- What it does: closes a burette's outlet tip between titrations, and parks on a peg under the spout while the burette is used.
- Tip, from its shoulder down: 5.0 mm across, 4.86 mm at 7 mm, then narrowing in a curve to 1.7 mm at its end, 21 mm down.
- Peg, from its root down: 5.0 mm across, 4.86 mm at its end, 7 mm down. The spout's underside is 1.5 mm above the root line.
- Tip and peg are 33 mm apart, both upright.
- A cord 1.2 mm thick ties the cap to the spout, on the side away from the tip when it is parked.
- It must pull off with one hand, at about 4 N, and not fall off.
- Residues of dilute acid, alkali and ethanol.
- 3,000 a year.

Two different posts have to fit one hole, and they share their upper 7 mm almost exactly. The bore follows that shape 0.05 mm tighter all round, from 4.88 mm near the mouth to 4.76 mm at 7 mm. A soft TPE stretches over this and seals; the 4 N pull is still to be tested.

Below 10 mm the bore narrows with the tip and ends 21.6 mm down, so the tip's end stays 0.6 mm clear of the floor. The mouth is opened to 6 mm, so that the tip is easy to find.

Outside, an 11.8 mm rim gives the fingers something to pull on, and the body tapers to 5 mm at 23 mm. An ear on the rim, 2.4 mm thick, has a 1.8 mm hole for the cord. The cap is injection moulded in a simple two-part mould, since everything lies along one pull.

CAD program (build123d, mm):

```python
"""Tip cap."""

from build123d import *

CUT = Mode.SUBTRACT
PEG_L = 7
CAP_L = 23
TIP_L = 21


def outline(*points, plane=Plane.XZ):
    """A closed sketch through (u, v), or (u, v, corner radius)."""
    with BuildSketch(plane) as sketch:
        Polygon(*[p[:2] for p in points], align=None)
        for u, v, *radius in points:
            if radius:
                fillet(sketch.vertices().sort_by_distance((u, v, 0))[0], radius[0])
    return sketch.sketch


with BuildPart() as cap:
    revolve(outline((3, 0), (5.9, 0), (5.8, -2.5), (4.6, -4.5), (2.5, -CAP_L, 0.8), (0, -CAP_L), (0, -TIP_L - 0.6), (1.2, -TIP_L - 0.6), (2.35, -PEG_L - 3), (2.44, -1)), Axis.Z)
    with BuildSketch():
        with Locations((0, 8)):
            Circle(3.3)
            Circle(0.9, mode=CUT)  # for the tether
    extrude(amount=-2.4)

result = cap.part
```
